- Name plate for the side of a farm machine, to be read by someone standing next to it.
- It sits on the flat outer face of a steel frame rail, 80 mm high with 6 mm corner radii, so 68 mm is flat.
- The rail is a loaded, powder-coated tube and must not be drilled for a sign.
- Rain, mud and brushing against crops and clothes.
- 40 a year.

With no holes allowed, the sign is glued, so it must be light, flat and free of rust at its edges. Sheet aluminium 5052 of 1 mm does that and lies close to the rail, where little can catch it.

It is 60 mm high, which leaves 4 mm of the rail's flat above and below, so the glue never bridges a corner radius. The length of 400 mm gives room for one line of large letters. Corners of 5 mm radius don't snag clothes or start to peel.

The blank is laser cut and powder coated white.

The model, in build123d:

```python
"""Rail sign."""

from build123d import *

RAIL_SIGN = (400, 60, 1)


def outline(points, plane=Plane.XY):
    """A closed outline; a third number rounds that corner."""
    with BuildSketch(plane) as sketch:
        with BuildLine():
            Polyline(*[p[:2] for p in points], close=True)
        make_face()
        for u, v, *radius in points:
            if radius and radius[0]:
                fillet(sketch.vertices().sort_by_distance((u, v))[0], radius[0])
    return sketch.sketch


def rectangle(u0, v0, u1, v1, radius=0, plane=Plane.XY):
    return outline([(u0, v0, radius), (u1, v0, radius), (u1, v1, radius), (u0, v1, radius)], plane)


def centred(width, height, radius=0, plane=Plane.XY):
    return rectangle(-width / 2, -height / 2, width / 2, height / 2, radius, plane)


with BuildPart() as sign:
    extrude(centred(*RAIL_SIGN[:2], 5), amount=RAIL_SIGN[2])

result = sign.part
```
